The dust bin of a robot vacuum is emptied through ports in its floor. Each needs a door that stays shut while cleaning and opens by suction from below.
- Datum: the hinge pin, 2 mm in diameter; y forward, z up, x = 0 at the port's middle.
- The bin's flat underside is at z = 3.5. The port is 23 wide and 18 long, centred at y = 13.5.
- Lugs hold the pin, with inner faces at x = ±9.5.
- A torsion spring, 3.2 across, sits on the pin from x = −9.3 to −3.0; its leg presses up on the door at y = 10.
- The door must stop itself at 60° open.
- It swings through an opening 28 wide, from y = 2.5 to 27.5, below the pin. Above z = −3 a wall stands in front of the door, at y = 24.7.
- Suction: 1.5 kPa from inside the bin, up to 18 kPa from below. Dust and grit.
- 400,000 a year.

Placed under the floor, the door is pulled shut by the bin's own suction, so the spring only has to hold it at rest. The plate is 26 × 21 mm and laps the port by 1.5 mm all round. It passes the 28 mm opening with 1 mm a side. Its front edge swings 24.3 mm from the pin's centre, which leaves 0.4 mm to the wall in front. At 18 kPa the port's 414 mm² gives about 7.5 N to open it, and a 1.6 mm plate is enough for that.

The knuckle runs from x = −2.8 to 9.3. That leaves the spring its place and 0.2 mm to the right lug. Its bore is 2.2 mm, loose enough to turn with dust in it.

Behind the pin the knuckle has a flat heel, 3.5 mm from the pin's centre and set at 60°. When the door has swung that far, the heel lies flat on the bin's underside and stops it, with no extra piece.

It is injection moulded in PC-ABS, which is tough enough to be slammed at every emptying. A side pin forms the bore.

The model, in FreeCAD:

```python
"""Bin flap. A spring holds it shut, and suction from below swings it down until its heel meets the bin. The origin is on its pin."""

import math
import FreeCAD as App
import Part
from FreeCAD import Vector

DRAFT = 0.6
BIN_FOOT = 15
PORT, PORT_W, PORT_L = (24.5, -37.5), 23, 18
FLAP_PIVOT, FLAP_T, FLAP_LAP, FLAP_OPEN = (-51, 11.5), 1.6, 1.5, 60
FLAP_KNUCKLE = (-2.8, 9.3)


def polar(r, angle, centre=(0, 0)):
    return (centre[0] + r * math.cos(math.radians(angle)), centre[1] + r * math.sin(math.radians(angle)))


def prism(corners, direction):
    return Part.Face(Part.makePolygon(corners + corners[:1])).extrude(direction)


FLAP_TOP = BIN_FOOT - FLAP_PIVOT[1]
FLAP_HEEL = [polar(run, 180 + FLAP_OPEN, polar(FLAP_TOP, 90 + FLAP_OPEN)) for run in (0.5, 3.5)]


def flap_knuckle():
    """The sides lean in by the draft, from the top of the flap down."""
    x0, x1 = FLAP_KNUCKLE
    lean = (FLAP_TOP + 3) * math.tan(math.radians(DRAFT))
    corners = [(x0, FLAP_TOP), (x1, FLAP_TOP), (x1 - lean, -3), (x0 + lean, -3)]
    return prism([Vector(x, -6, z) for x, z in corners], Vector(0, 15, 0))


root, tip = [PORT[1] - FLAP_PIVOT[0] + way * (PORT_L / 2 + FLAP_LAP) for way in (-1, 1)]

width = PORT_W + 2 * FLAP_LAP
plate = Part.makeBox(width, tip - root, FLAP_T, Vector(-width / 2, root, FLAP_TOP - FLAP_T))
plate = plate.makeFillet(1.5, [e for e in plate.Edges if e.BoundBox.ZLength > FLAP_T / 2])

corners = [(root + 3, FLAP_TOP), (1, FLAP_TOP), *FLAP_HEEL, (1, -3), (root + 3, FLAP_TOP - FLAP_T)]
heel = prism([Vector(-20, y, z) for y, z in corners], Vector(40, 0, 0))
heel = heel.makeFillet(2, [e for e in heel.Edges if e.CenterOfMass.distanceToPoint(Vector(0, 1, -3)) < 0.01])

flap = plate.fuse(flap_knuckle().common(heel)).removeSplitter()
flap = flap.cut(Part.makeCylinder(2.2 / 2, 40, Vector(-20, 0, 0), Vector(1, 0, 0)))

result = flap
Part.show(result)
```
